A rocking wheel arm on a warehouse robot must be stopped after 3 degrees of downward swing, by a polyurethane buffer 30 mm across and 8 mm high with an M8 stud 10 mm long. Measured from the top of the 10 mm base plate, the arm's pivot is 42 mm up and 198 mm from the buffer's axis, and the flat underside of the arm is 47 mm up when level. Design what holds the buffer at the right height; an M8 screw comes up through the plate and reaches 15 mm above it. The stop takes up to 2.5 kN in a dry hall, and 400 are needed a year.

The swing sets the height. At the buffer's far edge, 213 mm from the pivot, 3° lowers the arm by 213 × tan 3° = 11 mm. From 47 mm that leaves 36, and the buffer takes 8, so the post is 28 mm high.

It is a plain round of 6061, turned from 30 mm bar, so it supports the whole face of the buffer. The load of 2.5 kN on the 610 mm² of its end face is about 4 MPa, and aluminium is ample.

One M8 thread runs right through. The screw takes 15 mm of it from below and the stud 10 mm from above, which leaves 3 mm between their ends. Both ends have the same 0.5 mm chamfer, so the post can't be fitted upside down. It is anodised.

The model, in FreeCAD:

```python
"""Stop post."""

import FreeCAD as App
import Part
from FreeCAD import Vector

BUFFER_D = 30
STOP_POST_L = 28


def turned(profile):
    """Half section (r, z) for a revolve about z."""
    points = [Vector(r, 0, z) for r, z in profile]
    face = Part.Face(Part.makePolygon(points + points[:1]))
    return face.revolve(Vector(0, 0, 0), Vector(0, 0, 1), 360)


STOP_POST_PROFILE = [(BUFFER_D / 2 - 0.5, 0), (BUFFER_D / 2, 0.5), (BUFFER_D / 2, STOP_POST_L - 0.5), (BUFFER_D / 2 - 0.5, STOP_POST_L)]

stop = turned([(0, 0), *STOP_POST_PROFILE, (0, STOP_POST_L)])
stop = stop.cut(Part.makeCylinder(8 / 2, STOP_POST_L + 2, Vector(0, 0, -1)))

result = stop
Part.show(result)
```
